Design the top plate of a mobile robot, on which racks of up to 400 kg are lifted and turned. 200 a year.

It lies on a flat aluminium ring, 410 mm outside and 260 mm inside, with eight M8 threads, 15 mm deep, evenly spaced on a 384 mm circle, one of them on the robot's long axis. The ring's top and centre are your datum. A camera looks up through the ring, so keep its opening clear.

Racks have flat undersides but are not perfectly true: assume that one may touch only along the plate's two ends, with half the load on each. Nothing may stand above the plate's surface. When the robot drives in, the rack's underside is 37 mm above the datum, and we want at least 20 mm of that left free. Stay inside the robot's body, 820 × 620 mm with rounded corners. Hirers will scrape it.

Racks sit steadier on a long plate, so it nearly fills the body: 772 × 572 mm, with curved ends and rounded corners.

Thickness comes from the overhang beyond the ring, 386 − 205 = 181 mm. Half the rack on one end, 2 kN, bends the plate with 362 N m. The ring is only 410 mm across, so the plate is treated as a strip of that width: 12 mm of 6061-T6 sees 37 MPa and sags about 1 mm. Beside the window 298 mm of the strip is left, under 262 N m: 37 MPa again, and 0.1 mm more sag. An 8 mm plate would also be strong enough but would sag 3.7 mm, window included. At 12 mm there are still 25 mm free under the rack.

The plate is milled to outline from flat stock and powder-coated. The 260 mm opening matches the ring. Eight countersunk M8 screws sit just below the surface in 19 mm sinks, so a rack can slide over them. The outline and the openings have a 0.5 mm chamfer. A 66 × 112 mm window is cut near one end, outside the ring.

The part in FreeCAD (millimetres):

```python
"""Deck."""

import math
import FreeCAD as App
import Part
from FreeCAD import Vector

LAND = 4
DECK_T = 12
DECK_EDGE = 0.5
DECK_PLAN = dict(half_l=386, half_w=286, end_r=620, end_angle=19.5, corner_r=70, facet=33)
OPENING_D, DECK_PCD, DECK_SINK = 260, 384, 19
WINDOW_X, WINDOW_L, WINDOW_W, WINDOW_R = 288, 66, 112, 7
CLEAR = {3: 3.4, 4: 4.5, 5: 5.5, 6: 6.6, 8: 9}


def sin(degrees):
    return math.sin(math.radians(degrees))


def cos(degrees):
    return math.cos(math.radians(degrees))


def bolt_circle(radius, count, start=0):
    return [(radius * cos(start + 360 * k / count), radius * sin(start + 360 * k / count)) for k in range(count)]


def level(part, z):
    """The edges centred at this height."""
    return [e for e in part.Edges if abs(e.CenterOfMass.z - z) < 1e-3]


def quarter(half_l, half_w, end_r, end_angle, corner_r, facet):
    """A quarter of the plan, from the nose round to the side: the end of the arc, the land, the first corner, the facet and the second corner, each corner with its midpoint."""
    def way(angle):
        return Vector(cos(angle), sin(angle), 0)
    hub = Vector(half_l - end_r, 0, 0)
    first = hub + way(end_angle) * (end_r - corner_r) + way(end_angle + 90) * LAND
    second = first + way(180 - facet) * ((half_w - corner_r - first.y) / sin(facet))
    return [
        hub + way(end_angle) * end_r,
        first + way(end_angle) * corner_r,
        first + way((end_angle + 90 - facet) / 2) * corner_r,
        first + way(90 - facet) * corner_r,
        second + way(90 - facet) * corner_r,
        second + way(90 - facet / 2) * corner_r,
        second + way(90) * corner_r,
    ]


def plan(**sizes):
    points = quarter(**sizes)
    edges = []
    # Counter-clockwise from the nose at +x; every other quarter runs from the side to the nose
    for sx, sy in ((1, 1), (-1, 1), (-1, -1), (1, -1)):
        a, b, bc, c, d, de, e = [Vector(sx * p.x, sy * p.y, 0) for p in points]
        corner = [
            Part.LineSegment(a, b).toShape(),
            Part.Arc(b, bc, c).toShape(),
            Part.LineSegment(c, d).toShape(),
            Part.Arc(d, de, e).toShape(),
        ]
        if sx == sy:
            edges += corner
            edges.append(Part.LineSegment(e, Vector(-e.x, e.y, 0)).toShape())
        else:
            edges += reversed(corner)
            edges.append(Part.Arc(a, Vector(sx * sizes["half_l"], 0, 0), Vector(a.x, -a.y, 0)).toShape())
    return Part.Face(Part.Wire(edges))


def deck_outline():
    return plan(**DECK_PLAN)


def deck_window():
    window = Part.makeBox(WINDOW_L, WINDOW_W, DECK_T, Vector(WINDOW_X - WINDOW_L / 2, -WINDOW_W / 2, 0))
    return window.makeFillet(WINDOW_R, level(window, DECK_T / 2))


deck = deck_outline().extrude(Vector(0, 0, DECK_T))
deck = deck.cut(Part.makeCylinder(OPENING_D / 2, DECK_T))
deck = deck.cut(deck_window())
deck = deck.makeChamfer(DECK_EDGE, level(deck, DECK_T) + level(deck, 0))

sink_depth = (DECK_SINK - CLEAR[8]) / 2
for x, y in bolt_circle(DECK_PCD / 2, 8):
    deck = deck.cut(Part.makeCylinder(CLEAR[8] / 2, DECK_T, Vector(x, y, 0)))
    deck = deck.cut(Part.makeCone(CLEAR[8] / 2, DECK_SINK / 2, sink_depth, Vector(x, y, DECK_T - sink_depth)))

result = deck
Part.show(result)
```
